On each side of a robot cabinet's low rear part, a rail links a rear post to a taller post and carries a pick table. From the rail's rear end, the 40 mm square rear post stands under the first 40 mm and the tall post's face is at 545 mm; 38 mm table spacers are welded on top at 19 and 233 mm, and 40 mm square ties meet its inner side at 20 and 423 mm. A cover sheet takes M4 screws from above at 123 and 483 mm, a side panel takes them from outside at 13 and 277 mm, and someone may lean on the table with 1 kN over one spacer; 80 rails are needed a year, for left and right.

Posts and ties are 40 mm square, so a 40 × 40 × 4 tube in S235 meets them flush and needs only straight saw cuts before welding. With 1 kN on the spacer at 233 mm, over a free span of 505 mm, the moment is 119 N·m. On 5.8 cm³ that is 21 MPa, and the rail sags by about 0.1 mm.

Strength would allow a thinner tube. The 4 mm wall is there for the threads: it gives an M4 screw more than five turns without inserts. The side panel's holes go through both side walls. The same piece then serves left and right, and the shop keeps one part instead of two mirrored ones. The cover's two holes are in the top wall only.

The part in OpenSCAD (millimetres):

```openscad
// Low rail. Its x is up in the frame.

$fn = 96;

SHEET = 2;
REAR_X = -705;
STEP_X = -160;
POST = 40;
POST_WALL = 4;
PANEL_M = 4;
PANEL_SCREW_X = [-690, -426, -147];
LOW_DECK_SCREW_X = [-580, -220];
eps = 0.01;

module rounded_rectangle(width, height, r) {
    offset(r = r)
        square([width - 2 * r, height - 2 * r], center = true);
}

// A length of rectangular tube.
module tube(width, height, wall, length) {
    linear_extrude(height = length)
        difference() {
            rounded_rectangle(width, height, wall + 2);
            rounded_rectangle(width - 2 * wall, height - 2 * wall, 2);
        }
}

// Holes along y through both walls, at [x, z], so that one piece serves left and right.
module across(points, d, width = POST) {
    for (p = points)
        translate([p[0], 0, p[1]])
            rotate([90, 0, 0])
                cylinder(d = d, h = width + 2 * eps, center = true);
}

// Holes through the wall on that side of x, at [y, z].
module into(side, points, d, width = POST, wall = POST_WALL) {
    for (p = points)
        translate([side * (width - wall) / 2, p[0], p[1]])
            rotate([0, 90, 0])
                cylinder(d = d, h = wall + 2 * eps, center = true);
}

start = REAR_X + SHEET;

difference() {
    tube(POST, POST, POST_WALL, STEP_X - REAR_X);
    across([for (i = [0, 1]) [0, PANEL_SCREW_X[i] - start]], PANEL_M);
    into(1, [for (x = LOW_DECK_SCREW_X) [0, x - start]], PANEL_M);
}
```
